- Upright shaft that carries a stirring bar from a mitre gear up into a hopper of table tennis balls.
- Heights above the gear's apex, which is the datum:
  - gear: D-bore for a 6 mm shaft, 5.5 across the flat, hub ending at 20
  - lower bush: bore 6.1, end faces at 54.1 and 59.9; it must also carry the shaft's weight and set the gear's mesh
  - upper bush: bore 6.1, at 122.5
  - stirring bar: hub from 189 to 203, closed at 200.5; its bore is 6 mm with two flats 4.5 apart, and an M3 screw holds it from above
- The shaft may not reach below 7 mm, where the driving shaft's gear turns.
- Torque up to 0.75 N m at 24 rpm.
- Dust and sweat from handled balls reach the upper end.
- Yearly need: 3,000.

Sweat from handled balls reaches the upper end, so I choose stainless 303, which also turns freely. Ground 6 mm bar already fits the 6.1 mm bushes, so only the ends, grooves and thread are turned, and the flats are milled.

The shaft is 193 mm long, from 7.5 to 200.5 mm, where it meets the roof of the bar's hub. One flat, 12.5 mm long, drives through the gear. Two flats 4.5 mm apart carry the bar, so it can't turn on its screw.

Two 0.75 mm grooves for standard 5 mm clips sit either side of the lower bush. The upper clip carries the weight and fixes the gear's height, and the lower one stops the shaft lifting.

The weakest place is the top, where the M3 hole lies between the flats. Taken as a tube of 4.5 and 3 mm, it sees 750 × 2.25 / 32.3 = 52 MPa in shear at full torque, well under yield.

CAD program (FreeCAD, mm):

```python
"""Stirrer shaft. z = 0 is its foot, 7.5 mm above the gear's apex; FEED, BUSH_RIB, STIRRER_TOP and BAR_Z give heights in the machine, where the apex is at 235."""

import FreeCAD as App
import Part
from FreeCAD import Vector

FEED = (-106, 235)  # the gear's apex in the machine: y and height
BUSH_RIB = 292
BUSH_GAP = 2.8
BUSH_LIP = 1.5
E_GROOVE = 0.75
STIRRER_D = 6
STIRRER_FLAT = 5.5
BAR_FLATS = 4.5
STIRRER_TOP = 435.5
BAR_Z = 431
BAR_HUB_H = 14


STIRRER_FOOT = FEED[1] + 7.5
STIRRER_GROOVES = [BUSH_RIB - BUSH_GAP / 2 - BUSH_LIP - E_GROOVE - 0.05, BUSH_RIB + BUSH_GAP / 2 + BUSH_LIP - 0.03]  # their lower edges; the shaft hangs on the upper clip
STIRRER_FLATS, STIRRER_THREAD = (FEED[1] + 20 - STIRRER_FOOT, BAR_Z - BAR_HUB_H / 2 - 1 - STIRRER_FOOT), 8  # where the flats for the gear and the bar end

length, r = STIRRER_TOP - STIRRER_FOOT, STIRRER_D / 2
shaft = Part.makeCylinder(r, length)
shaft = shaft.makeChamfer(0.4, [e for e in shaft.Edges if isinstance(e.Curve, Part.Circle)])

for z in (g - STIRRER_FOOT for g in STIRRER_GROOVES):
    ring = Part.makeCylinder(4, E_GROOVE, Vector(0, 0, z)).cut(Part.makeCylinder(2.5, E_GROOVE, Vector(0, 0, z)))
    shaft = shaft.cut(ring)

shaft = shaft.cut(Part.makeBox(5 - (STIRRER_FLAT - r), 10, STIRRER_FLATS[0] + 1, Vector(STIRRER_FLAT - r, -5, -1)))
for x in (-5, BAR_FLATS / 2):
    shaft = shaft.cut(Part.makeBox(5 - BAR_FLATS / 2, 10, length + 1 - STIRRER_FLATS[1], Vector(x, -5, STIRRER_FLATS[1])))

shaft = shaft.cut(Part.makeCylinder(3 / 2, STIRRER_THREAD + 1, Vector(0, 0, length - STIRRER_THREAD)))

result = shaft
Part.show(result)
```
